In a small gear pump for ice cream mix, a driven gear turns this one, and the two carry mix round in their tooth gaps.

- The mate has 24 teeth, module 1.5, 20° pressure angle, on an axis 36 mm away. It is hardened stainless.
- The pocket is 39.2 mm in diameter and 16 deep, in an acetal body, and closed by a flat steel cover.
- The gear runs on a fixed, hardened 12 mm pin at the pocket's centre, with only mix as lubricant.
- Pump torque is up to 1 N m and pressure up to 2.5 bar, at about 260 rpm.
- Staff take the gear out by hand every day, wash it and put it back either way round.
- Two pumps in each machine make 600 gears a year.

The axis distance and the mate call for the same 24 teeth at module 1.5, which makes the gear 39 mm across. That leaves 0.1 mm to the pocket's wall, and a width of 15.9 leaves 0.1 under the cover. These gaps limit what slips back.

A soft stainless gear would wear on its hardened mate with only milk between them. I use stainless 420: turned, hobbed, hardened to 50 HRC, ground on both faces and passivated. The teeth are thinned by 0.1 mm for backlash, so the pair goes together easily after washing.

Steel on the steel pin would wear too. The bore is therefore 14, room for a pressed-in plain bush with a 1 mm wall. Pressure pushes the gear on its pin with about 0.25 × 39 × 16 = 156 N, under 1 MPa on a 15 mm bush. Both faces are alike, so either way round works.

CAD program (CadQuery, mm):

```python
"""Idler gear."""

from math import acos, cos, pi, radians, sin, tan
import cadquery as cq

MODULE = 1.5
TEETH = 24
GEAR_W = 16
bore = 14

pitch_r, pressure = MODULE * TEETH / 2, radians(20)
base, root, tip = pitch_r * cos(pressure), pitch_r - 1.25 * MODULE, pitch_r + MODULE


def flank(r, side):
    roll = acos(min(1, base / r))
    half = (pi * MODULE / 2 - 0.1) / (2 * pitch_r) + tan(pressure) - pressure - tan(roll) + roll
    return r * cos(half), side * r * sin(half)


tooth = (
    cq.Workplane("XY")
    .moveTo(*flank(root - 1, -1))
    .lineTo(*flank(base, -1))
    .threePointArc(flank(pitch_r, -1), flank(tip, -1))
    .lineTo(*flank(tip, 1))
    .threePointArc(flank(pitch_r, 1), flank(base, 1))
    .lineTo(*flank(root - 1, 1))
    .close()
    .extrude(GEAR_W - 0.1)
)
teeth = (
    cq.Workplane("XY")
    .polarArray(0, 0, 360, TEETH)
    .eachpoint(lambda loc: tooth.val().moved(loc))
)

result = (
    cq.Workplane("XY")
    .circle(root)
    .circle(bore / 2)
    .extrude(GEAR_W - 0.1)
    .union(teeth)
)
```
